- The outer body of a planetary gearbox's output stage, and its fixed ring gear. Stations run rearward from its front face.
- Front flange: a 49.58 mm spigot, 7 mm long, which centres; two 3 mm dowels standing out 4 mm, at radius 27.4, 0° and 180°; four M2.5 threads, 6 mm deep, at radius 27, from 18° every 90°.
- Three planets: 24 teeth, module 0.5, 20°, on an 18 mm radius, from 12.55 to 23.35 mm. Each loads the ring with 174 N, 522 N at peak.
- Planet carrier: 46 mm across, turning inside.
- Rear adapter: a 55.38 mm spigot reaching forward to 25.3 mm, its shoulder at 35.5; four radial M3 threads at 29.0 mm, every 90° from 0°; slots for 3 mm dowels at radius 27.2, 63° and 243°; four notches in the spigot's front end for the heads of the flange's screws, 6 mm wide and 2.6 mm deep, from 18° every 90°.
- Torque: 56 Nm to the flange, 20 Nm from the adapter.
- Room: 60 mm across. Hardened teeth can't be honed.
- 3,000 a year.

Ring gear and housing are one piece, turned from 42CrMo4 tube to 60 mm. The 96 teeth are broached in the tempered steel and left so, because hardened ones couldn't be finished. At 174 N over 10.8 mm the flanks see about 475 MPa, and 820 at peak.

The front bore of 49.6 mm and the rear one of 55.4 mm both clear the tooth roots at 49.25 mm, so the broach runs through. Both are ground true to the teeth.

The spigot alone centres. The front dowels therefore stand in radial slots, 3.02 x 3.4 mm, and take only torque. Long screws pass through the wall beside the teeth, with their heads sunk in the skirt, where 0.65 mm of steel remains outside them.

The countersinks for the radial screws lie at 28.9 mm, 0.1 mm ahead of the adapter's threads, so tightening draws the joint shut.

CAD program (CadQuery, mm):

```python
"""Ring housing. Z runs rearward and the front face lies at z = 13, so a station from that face is z - 13."""

import math
import cadquery as cq

EDGE = 0.3  # edge break
CLOSE_SLIP = 0.02
DRILL_POINT = 140
GEAR_D = 60
MODULE, PRESSURE_ANGLE, THINNING = 0.5, 20, 0.02  # each tooth is thinned for backlash
RING_TEETH = 96
FLANGE_REAR = 13
FLANGE_SPIGOT_D = 49.6
DOWEL_D = 3
DOWEL_R = 27.2
DOWEL_DRILL = 5
FRONT_DOWEL_R, FRONT_SLOT_L, FRONT_SLOT_DEPTH = 27.4, 3.4, 4.5  # the spigot centres, so the flange's dowels stand in radial slots and only clock
DOWEL_SLOT_W = DOWEL_D + CLOSE_SLIP
REAR_DOWEL_ANGLES = [63, 243]
DOWEL_ROOM_D = 4
WALL_R = 27
WALL_HOLE = 2.7
WALL_ANGLES = [18 + 90 * k for k in range(4)]
HEAD_ROOM_D = 4.7
RING_REAR = 48.5
RING_TEETH_FRONT, RING_TEETH_REAR = 21.5, 38
RING_BORE = MODULE * (RING_TEETH - 2)
SKIRT_BORE = 55.4
RADIAL_AT = 42
RADIAL_HEAD = 6.72
RADIAL_HOLE = 3.4
RADIAL_DRAW = 0.1  # the sinks lie ahead of the threads, so that the heads draw the joint faces together
RADIAL_SINK_D = RADIAL_HEAD + 2 * RADIAL_DRAW
RADIAL_ANGLES = [0, 90, 180, 270]


def polar(radius, degrees):
    return radius * math.cos(math.radians(degrees)), radius * math.sin(math.radians(degrees))


def contour(start, steps, bore=False):
    """(radius, station) points of a turned face. A step is (diameter, its end, front chamfer, rear chamfer)."""
    points, way = [], 1 if bore else -1
    for d, end, front, rear in steps:
        points += [(d / 2 + way * front, start), (d / 2, start + front)] if front else [(d / 2, start)]
        points += [(d / 2, end - rear), (d / 2 + way * rear, end)] if rear else [(d / 2, end)]
        start = end
    return points


def point_depth(d, point=DRILL_POINT):
    return d / 2 / math.tan(math.radians(point / 2))


def drilled(d, depth, point=DRILL_POINT):
    """The room of a blind hole from z = 0 downward."""
    profile = [(0, 0), (d / 2, 0), (d / 2, -depth), (0, -depth - point_depth(d, point))]
    return cq.Workplane("XZ").polyline(profile).close().revolve(360, (0, 0, 0), (0, 1, 0))


def radial(angle, radius, station):
    """A place on a radius, with its z pointing outward."""
    return cq.Workplane(cq.Plane((*polar(radius, angle), station), xDir=(0, 0, 1), normal=(*polar(1, angle), 0)))


def flank(teeth):
    """(radius, half angle) along an involute flank of a ring gear's gap, outward."""
    pitch, alpha = MODULE * teeth / 2, math.radians(PRESSURE_ANGLE)
    base = pitch * math.cos(alpha)
    low, high = pitch - MODULE, pitch + 1.25 * MODULE
    at_base = (math.pi * MODULE / 2 + THINNING) / (2 * pitch) + math.tan(alpha) - alpha
    radii = [low, (low + high) / 2, high]
    rolls = [math.acos(base / r) for r in radii]
    return [(r, math.degrees(at_base - math.tan(a) + a)) for r, a in zip(radii, rolls)]


def gear_outline(teeth, station):
    """The toothed hole of a ring gear, with one gap on +X."""
    side, step = flank(teeth), 360 / teeth
    (low, foot), (high, _) = side[0], side[-1]
    outline = cq.Workplane("XY", origin=(0, 0, station)).moveTo(*polar(low, -foot))
    for k in range(teeth):
        up = [polar(r, k * step - a) for r, a in side]
        down = [polar(r, k * step + a) for r, a in side[::-1]]
        outline = (
            outline.threePointArc(up[1], up[2])
            .threePointArc(polar(high, k * step), down[0])
            .threePointArc(down[1], down[2])
            .threePointArc(polar(low, (k + 0.5) * step), polar(low, (k + 1) * step - foot))
        )
    return outline.close()


DOWEL_SPOTS, REAR_DOWEL_SPOTS = [(FRONT_DOWEL_R, 0), (-FRONT_DOWEL_R, 0)], [polar(DOWEL_R, a) for a in REAR_DOWEL_ANGLES]
WALL_SPOTS = [polar(WALL_R, a) for a in WALL_ANGLES]
RING_OUTSIDE = contour(FLANGE_REAR, [(GEAR_D, RING_REAR, 0.2, 0.2)])
RING_INSIDE = contour(FLANGE_REAR, [(FLANGE_SPIGOT_D, RING_TEETH_FRONT, EDGE, 0), (RING_BORE, RING_TEETH_REAR, EDGE, EDGE), (SKIRT_BORE, RING_REAR, 0, EDGE)], bore=True)

part = cq.Workplane("XZ").polyline(RING_OUTSIDE + RING_INSIDE[::-1]).close().revolve(360, (0, 0, 0), (0, 1, 0))
part = part.cut(gear_outline(RING_TEETH, RING_TEETH_FRONT).extrude(RING_TEETH_REAR - RING_TEETH_FRONT))

for angle in RADIAL_ANGLES:
    part = part.copyWorkplane(radial(angle, GEAR_D / 2, RADIAL_AT - RADIAL_DRAW)).cskHole(
        RADIAL_HOLE, RADIAL_SINK_D, 90, GEAR_D - SKIRT_BORE
    )

part = (
    part.copyWorkplane(cq.Workplane("XY", origin=(0, 0, RING_REAR)))
    .pushPoints(WALL_SPOTS)
    .cboreHole(WALL_HOLE, HEAD_ROOM_D, RING_REAR - RING_TEETH_REAR)
    .pushPoints(REAR_DOWEL_SPOTS)
    .hole(DOWEL_ROOM_D, RING_REAR - RING_TEETH_REAR)
)
for x, y in REAR_DOWEL_SPOTS:
    part = part.cut(drilled(DOWEL_D, DOWEL_DRILL).translate((x, y, RING_TEETH_REAR)))

part = (
    part.copyWorkplane(cq.Workplane("XY", origin=(0, 0, FLANGE_REAR)))
    .pushPoints(DOWEL_SPOTS)
    .slot2D(FRONT_SLOT_L, DOWEL_SLOT_W)
    .cutBlind(FRONT_SLOT_DEPTH)
)
# the mouths of the dowel slots
part = (
    part.faces("<Z")
    .edges()
    .filter(lambda e: abs(e.Center().x) > FLANGE_SPIGOT_D / 2 and abs(e.Center().y) < DOWEL_SLOT_W)
    .chamfer(EDGE)
)

result = part
```
